- Needed: 1,800 a year, six for each palletizing robot.
- Purpose: close the open end of a rod's eye, so that carton dust stays off the bearing and its lock nut. A fitter must be able to take it off to reach the nut.
- Datum: the eye's outer face, a flat ring about 90 mm across.
- Eye bore: 54.97 mm. The bearing's outer ring, 55 mm outside and about 48 mm inside, lies 13 mm below the datum.
- Lock nut: 45 mm across, turning relative to the eye; its outer face is 6 mm below the datum.
- Pin end: 3 mm below the datum.
- Load: none but handling and knocks.

Nothing loads the cap, so it needs only to stay in and come out again. A press fit does both without screws. The spigot is 55.02 mm across, 0.05 mm over the bore, and is tapped home.

It is turned from aluminium bar, as every face is round. The spigot is 13 mm long and ends at the bearing's outer ring. Its 49 mm inside leaves a 3 mm wall and 2 mm all round the nut. The hollow runs 1 mm past the datum, so the pin's end has 4 mm of clearance.

The brim has two steps. The 66 mm one seats on the eye, while the 74 mm edge starts 2 mm higher. That gap takes a lever, so the cap can be prised off without marking the eye's seat.

The model, in build123d:

```python
"""Eye cap."""

from collections import namedtuple
from build123d import *

STOCK = 4
LEAD_IN = 0.8
FIRM = 0.02
PITCH = {3: 0.5, 4: 0.7, 5: 0.8, 6: 1, 8: 1.25, 10: 1.5, 12: 1.75, 16: 2, 20: 2.5, 24: 3, 36: 2, 13.16: 1.337}
LINK_BEARING = (30, 55, 34)
EYE_WIDTH = 50
EYE_SHOULDER = 3
EYE_BORE = 49
X, Y, Z = Vector(1, 0, 0), Vector(0, 1, 0), Vector(0, 0, 1)
Hole = namedtuple("Hole", "at along d depth thread fine sink point", defaults=[0, 0, 0, 0.364])  # drilled from at; thread: its length, if it is tapped; fine: a fine pitch; sink: a countersink
Bore = namedtuple("Bore", "at along d depth core", defaults=[0])  # flat-bottomed, from at; core: the opening that is there before
Pad = namedtuple("Pad", "at along d core", defaults=[0])  # a round face through at, cut from outside
Spigot = namedtuple("Spigot", "at along d depth clear")  # a round boss, cut free to the diameter clear
Groove = namedtuple("Groove", "at along d width depth")  # in a face; d is its middle
Sink = namedtuple("Sink", "at along d height")  # a counterbore whose floor is at


def facing(at, way):
    """The place at a point whose z points along way; its x is the part's x wherever that can be."""
    way = Vector(way)
    return Plane(origin=at, x_dir=Y if abs(way.X) > 0.9 else X - way * way.X, z_dir=way).location


def corners(length, width):
    return [(i * length / 2, j * width / 2) for i, j in ((1, 1), (-1, 1), (-1, -1), (1, -1))]


def turned(profile, rounds=()):
    """A profile of (radius, z) turned about z; rounds: (index of a corner, its radius)."""
    with BuildPart() as part:
        with BuildSketch(Plane.XZ) as section:
            Polygon(*profile, align=None)
            for index, radius in rounds:
                fillet(section.vertices().sort_by_distance(profile[index])[0], radius)
        revolve(axis=Axis.Z)
    return part.part


def ring(bore, outside, z0, z1):
    return turned([(bore / 2, z0), (outside / 2, z0), (outside / 2, z1), (bore / 2, z1)])


def pitch_of(hole):
    return hole.fine or PITCH[hole.d]


def drill_of(hole):
    return round(hole.d - pitch_of(hole), 1) if hole.thread else hole.d


def cutter(cut):
    """What a machined feature takes away."""
    r = cut.d / 2
    if isinstance(cut, Pad):
        profile = [(0, 0), (r, 0), (r, -STOCK - 2), (0, -STOCK - 2)]
    elif isinstance(cut, Groove):
        profile = [(r + u, v) for u, v in corners(cut.width, 2 * cut.depth)]
    elif isinstance(cut, Sink):
        profile = [(0, 0), (r, 0), (r, -cut.height - 0.2), (0, -cut.height - 0.2)]
    elif isinstance(cut, Bore):
        profile = [(0, -0.2), (r + LEAD_IN + 0.2, -0.2), (r, LEAD_IN), (r, cut.depth), (0, cut.depth)]
    elif isinstance(cut, Spigot):
        profile = [(r - LEAD_IN - 0.2, -0.2), (cut.clear / 2, -0.2), (cut.clear / 2, cut.depth), (r, cut.depth), (r, LEAD_IN)]
    else:
        core = drill_of(cut) / 2
        wall = [(r, cut.thread), (core, cut.thread), (core, cut.depth)] if 0 < cut.thread < cut.depth else [(r, cut.depth)]
        mouth = [(cut.sink / 2, 0), (r, cut.sink / 2 - r)] if cut.sink else [(r, 0)]
        profile = [(0, 0), *mouth, *wall, (0, cut.depth + core * cut.point)]
    return facing(cut.at, cut.along) * turned(profile)


def machined(blank, cuts):
    with BuildPart() as part:
        add(blank)
        for kind in (Pad, Spigot, Bore, Groove, Sink, Hole):
            if cutters := [cutter(cut) for cut in cuts if isinstance(cut, kind)]:
                add(cutters, mode=Mode.SUBTRACT)
    return part.part


Turning = namedtuple("Turning", "outer inner threads grooves socket fillets", defaults=[(), (), (), 0, ()])  # socket: a hexagon in the upper end
SOCKET_DEPTH = 14


def steps(start, *lengths, hollow=False, edge=0.5):
    """A stepped profile from start: each (diameter, end). Edges that stand out are chamfered."""
    points, way = [], -1 if hollow else 1
    for k, (d, end) in enumerate(lengths):
        free = k == 0 or way * (d - lengths[k - 1][0]) > 2 * edge
        points += [(d / 2 - way * edge, start), (d / 2, start + edge)] if free else [(d / 2, start)]
        free = k == len(lengths) - 1 or way * (d - lengths[k + 1][0]) > 2 * edge
        points += [(d / 2, end - edge), (d / 2 - way * edge, end)] if free else [(d / 2, end)]
        start = end
    return points


def socket_hole(piece):
    return Hole(Z * piece.outer[-1][1], -Z, piece.socket + 0.5, SOCKET_DEPTH + 5)


def about_z(profile, fillets=()):
    return turned([(0, profile[0][1]), *profile, (0, profile[-1][1])], [(profile.index((d / 2, z)) + 1, radius) for d, z, radius in fillets])


def cap(bore, spigot, inside, d, *hub):
    """A cover that is tapped into the bore round a bearing's outer ring, with its brim on z = 0; a lever fits under the brim's edge."""
    return Turning(steps(-spigot, (bore + FIRM, 0), (d - 8, 2), (d, 5), *hub, edge=1), [(inside / 2, -spigot), (inside / 2, 1)])


EYE_CAP = cap(LINK_BEARING[1], EYE_WIDTH - EYE_SHOULDER - LINK_BEARING[2], EYE_BORE, 74)
piece = EYE_CAP
cuts = ()

with BuildPart() as part:
    add(about_z(piece.outer, piece.fillets))
    if piece.inner:
        add(about_z(piece.inner), mode=Mode.SUBTRACT)
    for d, z0, z1 in piece.grooves:
        add(ring(d, d + 20, z0, z1), mode=Mode.SUBTRACT)
    if piece.socket:
        with BuildSketch(Plane.XY.offset(piece.outer[-1][1])):
            RegularPolygon(piece.socket / 2, 6, major_radius=False)
        extrude(amount=-SOCKET_DEPTH, mode=Mode.SUBTRACT)

result = machined(part.part, [*cuts, socket_hole(piece)] if piece.socket else cuts)
```
